We need a toothed ring that lets a connector's screw cap tighten with clicks but not work loose in the wind.

It sits in a groove round the housing, 13.9 mm across at the floor and 3.6 long, between shoulders 15.8 across. Count x from the groove's front wall toward the cable. It goes on from the cable side, over an M16 thread. Two keys stand in the groove up to radius 8.05, each 1.8 wide with 2.0 between them. One runs the full length, the other only from x = 0 to 1.2. Unscrewing drives the ring toward the full-length key.

The cap comes over it with 24 inward saw teeth, 16.4 across the tips and 17.5 across the roots, which must ride over in one direction. The other way the ring holds 1 N m. Temperature -40 to +85 °C, 1,000,000 a year.

A closed ring would have to compress bodily under every tooth. This one is split. Its teeth are 18.1 across the tips and the cap's are to be 17.4, so the cap squeezes it by about 0.35 in radius, which closes the gap by 2.2 mm. The gap is 5.3 wide: 2.6 for the full-length key, which has to grow, the rest for closing. The 14.8 bore leaves 0.45 in radius over the groove's floor, enough for that movement, and still sits below the 15.8 shoulders.

A toe 1.8 wide fits between the keys, with a notch beside it for the short one. Unscrewing pushes the toe on the long key. With a ring 3.4 long, to fit the 3.6 groove, and a key up to 8.05, 1 N m at 7.7 mm is 130 N, on about 2.2 mm², or 59 MPa. Damp PA6 yields at about 45 MPa, and at 85 °C nearer 30, so such a toe misses the 1 N m. The long key takes the same pressure, and a glass-filled grade is no way out for the housing: its latch arms bend by more than 2%, which such a grade does not stand time after time. The ring is therefore 4.9 long, 1.5 more toward the front, and its outside stands 0.5 further out in radius. The toe meets the long key, raised to 8.55, on 1.15 by 4.9, or 5.6 mm²; 1 N m at 8.0 mm is 125 N, or 22 MPa. Beside the notch the ring is left 3.7 long and 1.3 thick, which makes 26 MPa. Ring and housing can then both stay in PA6.

The neighbours have to follow. We ask the housing's designer to move the groove's front wall 1.5 forward, which makes the groove 5.1 long, to lengthen the long key with it and keep the short key against that wall, and to raise both keys to radius 8.55. The long key must also be 2.6 wide, with the extra on the side away from the toe: the 125 N pushes 1.03 above the groove's floor, which bends a foot 1.8 wide at 47 MPa and one 2.6 wide at 22. We ask the cap's designer to set the teeth 0.5 further out, at 17.4 across the tips and 18.5 across the roots.

It is injection moulded in PA6 V0, which lets it spring open over the thread. The teeth run along the mould's pull. The cable end tapers to 17.2, to centre the ring in the cap's mouth.

The part in CadQuery (millimetres):

```python
"""Ratchet ring, about the X axis. The groove's front wall is at x = 12 here, and the keys stand on the -Z side."""

from math import cos, radians, sin
import cadquery as cq

PLAY = 0.1
KEY_Y = 1
KEY_W = 1.8  # the short key; the long one is 2.6 wide
SHORT_KEY_L = 1.2
RING_X, RING_W, TEETH = 12.1, 3.9, 24
RING_ROOT_R, RING_TIP_R = 8.7, 9.05  # thick and long enough for the toe to hold 1 N m
RING_BORE_R, RING_GAP = 7.4, 5.3
RING_END, RING_END_R = 17, 8.6  # a taper that lies in the cap's mouth and centres the ring


def polar(r, angle):
    return r * cos(radians(angle)), r * sin(radians(angle))


def saw_teeth(low, high, x):
    """The steep flanks bar unscrewing."""
    points = [polar(r, 360 * k / TEETH + lean) for k in range(TEETH) for r, lean in ((low, 0), (high, 0.5))]
    return cq.Workplane("YZ", origin=(x, 0, 0)).polyline(points).close()


ring = saw_teeth(RING_ROOT_R, RING_TIP_R, RING_X).extrude(RING_END - RING_X)

taper = (
    cq.Workplane("XY")
    .polyline([(RING_X + RING_W - 0.2, RING_TIP_R + PLAY), (RING_END, RING_END_R), (RING_END, RING_TIP_R + PLAY)])
    .close()
    .revolve(360, (0, 0, 0), (1, 0, 0))
)
bore = cq.Workplane("YZ", origin=(RING_X, 0, 0)).circle(RING_BORE_R).extrude(RING_END - RING_X)
gap = cq.Workplane("XY", origin=(RING_X, KEY_Y - PLAY, -RING_TIP_R)).box(
    RING_END - RING_X, RING_GAP, RING_TIP_R, centered=False
)
# notch for the short key
notch = cq.Workplane("XY", origin=(RING_X, -KEY_Y - KEY_W - PLAY, -RING_TIP_R)).box(
    SHORT_KEY_L, KEY_W + 2 * PLAY, RING_TIP_R, centered=False
)

result = ring.cut(taper).cut(bore).cut(gap).cut(notch)
```
